How deep two bevel gears mesh in a robot's wrist depends on where one gear's bearing sits in its cast housing, and this part sets that place. Taking the seat's floor as zero, the seat is Ø126.02 with a Ø121 opening in its floor, and the 110 × 126 × 8 mm bearing, whose outer ring slides, should stand at 0.5 mm, give or take 0.15 to suit each wrist. The teeth are straight, with 20° flanks on a 60° pitch cone; a clamp presses the outer ring down with about 10 kN, the fitter must be able to change the part without a press, and 300 wrists are built a year.

A loose flat ring under the outer ring does it: the bearing slides out by hand and another thickness goes in. The nominal ring is 0.5 mm, and others cover 0.35 to 0.65. A change of 0.15 mm alters the backlash by 2 × 0.15 × tan 20° × sin 60° = 0.09 mm.

The outside of Ø125.7 drops into the seat with 0.3 mm of play. The inside of Ø121 is flush with the floor's opening, so the ring is supported over its whole width. On 911 mm², 10 kN makes 11 MPa.

Hard spring-steel strip comes flat and to thickness, so no face needs grinding. Laser cutting makes every thickness from one outline, without a die.

The model, in build123d:

```python
"""J5 shim."""

from collections import namedtuple
from build123d import *

CLOSE_PLAY = 0.02  # of the bearing's outer ring in its seat, on the diameter
RING_GRIP = 0.012
FIRST_END = 46
THIN_W = 8
THIN_T = 8
SHIM = 0.5
Thin = namedtuple("Thin", "r z0 out z1 seat nest")  # seat and nest: the radii that its inner ring is pressed onto and its outer ring slides into


def thin(bore, z):
    return Thin(bore / 2, z, bore / 2 + THIN_T, z + THIN_W, (bore + RING_GRIP) / 2, (bore + CLOSE_PLAY) / 2 + THIN_T)


J5_BEARING = thin(110, FIRST_END - 6)
LEDGE = 2.5


def disc(d, at=(0, 0)):
    return Pos(*at) * Face(Wire.make_circle(d / 2))


def plate(outline, thickness, holes=(), d=0, opening=None):
    with BuildPart() as p:
        with BuildSketch():
            add(outline)
            if opening:
                add(opening, mode=Mode.SUBTRACT)
            if holes:
                with Locations(*holes):
                    Circle(d / 2, mode=Mode.SUBTRACT)
        extrude(amount=thickness)
    return p.part


bearing = J5_BEARING

result = plate(disc(2 * bearing.out - 0.3), SHIM, opening=disc(2 * (bearing.out - LEDGE)))
```
